Under this cover lie the screws and leads of a robot's shoulder joint. A fitter opens it a few times in the robot's life; visitors see it every day.

- It closes a round recess of 66 mm bore in a painted aluminium hub. The mouth has a 0.4 mm chamfer. The hub is 71 mm across there, with its outer edge rounded by 0.8 mm.
- Below the rim, 7 mm of depth is free over the whole bore.
- The rim has one notch, 6 mm wide and 1 mm deep, reaching in to a radius of 33.5 mm, for a blade.
- No visible fasteners.
- It must seal to IP54 and stay on as the joint turns at 180°/s in any position.
- Quantity: 100 a year.

With no visible fasteners, the seal can also do the holding. I turn the cap from acetal: it is tough, slides in without scratching the paint, and needs no mould at 100 a year.

A skirt 65.9 mm across enters the 66 mm bore by 4 mm, well short of the free depth. Its groove takes a 64 × 1 mm O-ring. Between groove root and bore there is 0.8 mm for the 1 mm cord, a squeeze of 20%, which seals and should hold the cap with 50 to 100 N. The groove starts 0.4 mm below the rim, just where the mouth's chamfer ends, so the ring bears on the straight bore.

The rim is 69 mm across. It rests on the hub and overhangs the notch by 1 mm, which gives the blade its hold. The top is domed by 3 mm, and the skirt is 2 mm thick.

The model, in build123d:

```python
"""Joint cap large."""

from dataclasses import dataclass
from build123d import *

FIT = 0.04  # play of spigots and bonded seats, off the shaft
DISC_HUB = 5
DISC_T = 1.2
LEAD_IN = 0.4


@dataclass(frozen=True)
class Plug:
    """A row of crimped pins that stands in the module. The drive board has sockets, and is pushed straight onto them."""
    angle: float
    poles: int
    pitch: float
    width: float
    pin: float
    socket: float  # its hole in the board


@dataclass(frozen=True)
class Train:
    """Shafts and axial stack of a module. The large and the medium module share one."""
    name: str
    ring: float  # width of each reducer ring
    shaft_d: float
    bearing_d: float
    out_d: float
    out_bearing: tuple  # outside, width
    cable_bore: float
    wire: float  # each power wire to the next joint: 1.5 or 1.3 mm2
    bundle: float  # round all three leads
    discs: tuple  # code discs of the joint's and the motor's encoder
    stack: float  # stator iron
    brake: tuple  # diameter, length
    board: tuple  # diameter, thickness, room for parts
    post_r: float
    phase_lead: float  # each of the motor's three: 1.5 or 0.5 mm2
    motor_plug: Plug
    plug_r: float
    onward_r: float  # where the leads to the next joint leave the board
    heat_rib: tuple  # on the cover, over the bridge's transistors: spans in x and y
    wave: tuple  # the wave washer: its number of waves and its free height

    flange_top = property(lambda t: t.ring + FLANGE_T)
    flange_back = property(lambda t: -t.ring - FLANGE_T)
    seal_z = property(lambda t: -t.ring - 0.3)
    bearing_z = property(lambda t: -t.ring - 2.5)
    chamber_z = property(lambda t: t.bearing_z - BEARING_W)
    stator_z = property(lambda t: t.chamber_z - 2.5)
    rotor_z = property(lambda t: t.stator_z + 0.5)
    rotor_back = property(lambda t: t.stator_z - t.stack - 0.5)
    key_z = property(lambda t: t.stator_z - t.stack / 2)
    wall_z = property(lambda t: t.rotor_back - SPACER_L)
    wall_back = property(lambda t: t.wall_z - REAR_WALL)
    brake_back = property(lambda t: t.wall_back - t.brake[1])
    dust_back = property(lambda t: t.brake_back - DUST_WALL)
    shaft_back = property(lambda t: t.dust_back - 0.8)
    steady_z = property(lambda t: t.out_back + DISC_HUB + 0.7)  # the bearing that steadies the output shaft's tail
    shaft_front = property(lambda t: t.ring - 2 - t.out_bearing[1] - 1)
    out_back = property(lambda t: t.shaft_back - 1 - DISC_T)
    board_z = property(lambda t: t.out_back - READ_HEAD - READ_GAP)
    cover_z = property(lambda t: t.board_z - t.board[1] - t.board[2])
    flat_y = property(lambda t: t.shaft_d / 2 - SHAFT_FLAT)
    hub_d = property(lambda t: t.shaft_d + 2)  # of the motor's code disc: the dust seal runs on it
    sleeve_d = property(lambda t: round(t.phase_lead + 0.9, 1))
    end_d = property(lambda t: t.shaft_d - FIT)  # the motor shaft beyond its journals
    lane_pitch = property(lambda t: (t.cable_bore - 2 * LINER_WALL - t.wire) / 2 - 0.1)
    clamp_pitch = property(lambda t: max(t.lane_pitch, (t.wire + SIGNAL_CABLE) / 2 + 0.6))
    wire_hole = property(lambda t: round(t.wire - 0.4, 1))
    inlet_r = property(lambda t: t.board[0] / 2 - 6)
    lane_z = property(lambda t: t.cover_z + t.board[2] / 2)


@dataclass(frozen=True)
class Module:
    name: str
    train: Train
    skin_r: float
    bore: float  # the link's seat for the reducer
    spline_d: float
    size: int  # of the strain wave gear
    ratio: int
    rated: int
    peak: int
    stator_d: float
    rotor_d: float
    screws: int  # in each circle
    screw: float
    case_screw: float
    case_circle: float
    out_circle: float
    band_w: float
    seal: int  # bore of the O-ring on each face of the reducer, inside its screws
    cap_r: float
    cap_rise: float

    case_r = property(lambda m: m.stator_d / 2 + CASE_WALL)
    room_r = property(lambda m: m.case_r - 1.5)
    collar = property(lambda m: m.band_w / 2 - 1.2)  # from the seam: the bright ring between two bands
    dowel_angle = property(lambda m: 90 + 180 / m.screws)
    notch_z = property(lambda m: m.collar + RING_DOWEL + 1)
    recess_r = property(lambda m: m.cap_r - 1.5)
    cap_seal = property(lambda m: round(2 * m.recess_r - 2))


FLANGE_T = 3
BEARING_W = 4
SPACER_L = 3
REAR_WALL = 6
CASE_WALL = 2
SHAFT_FLAT = 0.6
DUST_WALL = 1.5
SIGNAL_CABLE = 1.6
LINER_WALL = 0.5
READ_HEAD = 0.9
READ_GAP = 1.6
RING_DOWEL = 3
HEAVY = Train("large", 11, 25, 32, 12, (18, 4), 9, 2.2, 4.6, (22, 37), 14, (48, 8), (50, 1.6, 4), 21, 2.2, Plug(350, 3, 5, 3.6, 2, 2.8), 21, 19.5, ((12.6, 16.6), (-15.3, 6.7)), (6, 1.6))
LARGE = Module("large", HEAVY, 40, 74, 51, 20, 100, 60, 107, 57, 35, 8, 3, 3, 33.5, 30, 7, 53, 34.5, 3)
CAP_SKIRT = 4
CAP_SEAL_Z = -1.1


def cap_skirt(m):
    """From the rim's underside, down the skirt and up inside. Its O-ring, squeezed 20%, seals and holds the cap with 50 to 100 N."""
    r, root = m.recess_r - 0.05, m.recess_r - 0.8
    return [(m.cap_r, 0.8), (m.cap_r, 0), (r, 0), (r, CAP_SEAL_Z + 0.7), (root, CAP_SEAL_Z + 0.7), (root, CAP_SEAL_Z - 0.7), (r, CAP_SEAL_Z - 0.7),
            (r, LEAD_IN - CAP_SKIRT), (r - LEAD_IN, -CAP_SKIRT), (r - 2, -CAP_SKIRT), (r - 2, -0.5), (0, -0.5)]


m = LARGE

with BuildPart() as cap:
    with BuildSketch(Plane.XZ):
        with BuildLine():
            Polyline(*cap_skirt(m), (0, 0.8 + m.cap_rise))
            TangentArc((0, 0.8 + m.cap_rise), (m.cap_r, 0.8), tangent=(1, 0))
        make_face()
    revolve()

result = cap.part
```
